The waist of a robot arm is hollow, and a standing tube must carry the arm's cables up through a room full of gear grease. From the underside of the cast base's web, it sits in a 60 mm H7 bore 23 mm long; above that it passes the reducer's fixed output, bore 64 mm, where grease must be stopped, then a fast-turning sleeve of the same bore. A 60 mm shaft seal in the turret runs on it between 124 and 132 mm, at up to 169° a second, and a cable liner of 50 mm outside diameter turns inside it; the turning parts leave it room up to 154 mm. We need 120 a year.

One turned piece has to be a press fit, a seal seat and a seal track, so I make it from steel C45, turned from both ends and blackened. It is 152 mm long with a 52 mm bore, which leaves the liner 1 mm all round, and a 4 mm wall.

The foot is 60.08 mm for a press fit, with a tapered lead. A collar of 63.8 mm stops on the base and fills the reducer's bore; its groove holds an O-ring that keeps the grease in. Above the collar the tube returns to 60 mm, 2 mm clear of the fast sleeve.

At 169° a second the seal lip slides at only 0.09 m/s, so the track isn't hardened. It is plunge-ground after turning, to Ra 0.2 to 0.8 µm, because the spiral that a turning tool leaves would carry grease past the lip. The top tapers to 56 mm over 5 mm, because the tube is pushed up through the seal and a square edge would cut the lip. A 60 mm seal needs an end of 56 mm or less: a taper to 58 mm is 2 mm short in diameter, and its edge can still catch the lip. The bore's ends are chamfered.

CAD program (build123d, mm):

```python
"""Cable tube."""

import math
from typing import NamedTuple
from build123d import *

PITCH = {3: 0.5, 4: 0.7, 5: 0.8, 6: 1, 8: 1.25, 10: 1.5, 11: 0.75, 12: 1.75, 14: 1, 16: 2, 20: 1.5, 22: 1, 24: 1, 25: 1.5, 30: 1, 32: 1, 36: 1.5}  # M11, M14, and from M20 on, fine threads
LEAD_IN = 0.6
GROOVE_DEPTH = 1.5
GROOVE_WIDTH = 2.7


def polar(radius, angle):
    return radius * math.cos(math.radians(angle)), radius * math.sin(math.radians(angle))


def ring(pcd, count, start=0):
    return tuple(polar(pcd / 2, start + 360 * k / count) for k in range(count))


def corners(w, h, x=0, y=0):
    return tuple((x + i * w / 2, y + j * h / 2) for i, j in ((-1, -1), (1, -1), (1, 1), (-1, 1)))


class Reducer(NamedTuple):
    """Closed reducer with its own output bearing and seal: the flange seats on z = 0, the output face looks to +z."""
    od: float
    flange: float
    holes: tuple
    screw: int
    body: float
    depth: float
    face: float
    output: float
    out_holes: tuple
    out_screw: int
    core: float  # the input's diameter
    core_top: float
    bore: float = 0
    seals: tuple = ()  # where O-rings lie on its spigot
    greased: bool = False  # grease passes through it, from the output face to the room behind


J1_REDUCER = Reducer(250, 22, ring(233, 12, 15), 10, 199, 33, 40, 176, ring(132, 12, 15), 10, 100, 2, 64, seals=(-5,))  # hollow cycloidal 100C
J1_SEAT, BASE_CEILING = 85, 62
TUBE_D, TUBE_BORE, TUBE_TOP = 60, 52, 214  # cable tube through the waist
TUBE_COLLAR = J1_REDUCER.bore - 0.2
TUBE_SEAL = 4


def outline(points):
    """A face from corners (x, y) or (x, y, radius)."""
    with BuildSketch() as sketch:
        Polygon(*[p[:2] for p in points], align=None)
        for p in points:
            if len(p) > 2 and p[2]:
                fillet(sketch.vertices().sort_by_distance((p[0], p[1], 0))[0], p[2])
    face = sketch.sketch.face()
    return face if face.normal_at().Z > 0 else -face


def oblong(w, h, r=0, x=0, y=0):
    return outline([(*p, r) for p in corners(w, h, x, y)])


def turned(profile, plane=Plane.XY):
    """Corners (diameter, z) or (diameter, z, radius) turned about the plane's normal."""
    return plane.location * Solid.revolve(Plane.XZ * outline([(p[0] / 2, *p[1:]) for p in profile]), 360, Axis.Z)


def machine(cuts):
    """Takes the machined features off the piece that is being built."""
    for kind, plane, size, depth, spots in cuts:
        low, high = (0, depth) if kind == "face" else (-depth, 0)
        if kind == "tap":
            core, floor = size - PITCH[size], low - 3 * PITCH[size]
            tool = turned([(0, floor), (core, floor), (core, low), (size, low), (size, 0), (0, 0)])
        elif kind == "seat":
            tool = turned([(0, low), (size, low), (size, -LEAD_IN), (size + 2 * LEAD_IN, 0), (0, 0)])
        elif isinstance(size, tuple):
            tool = Solid.extrude(Pos(0, 0, low) * oblong(*size), (0, 0, depth))
        else:
            tool = Solid.make_cylinder(size / 2, depth, Plane.XY.offset(low))
        add([plane.location * Pos(*spot) * tool for spot in spots], mode=Mode.SUBTRACT)


def groove(d, z):
    """The corners of an O-ring's groove in a spigot, rising along z."""
    return [(d, z - GROOVE_WIDTH / 2), (d - 2 * GROOVE_DEPTH, z - GROOVE_WIDTH / 2), (d - 2 * GROOVE_DEPTH, z + GROOVE_WIDTH / 2), (d, z + GROOVE_WIDTH / 2)]


def half(profile):
    """The half section of a turned piece, from corners (diameter, z)."""
    return Plane.XZ * outline([(p[0] / 2, *p[1:]) for p in profile])


PRESS = 0.08  # interference of a press fit
TUBE_LENGTH, TUBE_SEAT = TUBE_TOP - BASE_CEILING, J1_SEAT - BASE_CEILING
CABLE_TUBE_PROFILE = [(TUBE_BORE + 2, 0), (TUBE_D - 1, 0), (TUBE_D + PRESS, 2), (TUBE_D + PRESS, TUBE_SEAT), (TUBE_COLLAR, TUBE_SEAT), *groove(TUBE_COLLAR, TUBE_SEAT + TUBE_SEAL),
                      (TUBE_COLLAR, TUBE_SEAT + 8), (TUBE_D, TUBE_SEAT + 12), (TUBE_D, TUBE_LENGTH - 5), (TUBE_D - 4, TUBE_LENGTH), (TUBE_BORE + 2, TUBE_LENGTH), (TUBE_BORE, TUBE_LENGTH - 1), (TUBE_BORE, 1)]
profile = CABLE_TUBE_PROFILE
cuts = ()

with BuildPart() as piece:
    revolve(half(profile), Axis.Z)
    machine(cuts)

result = piece.part
```
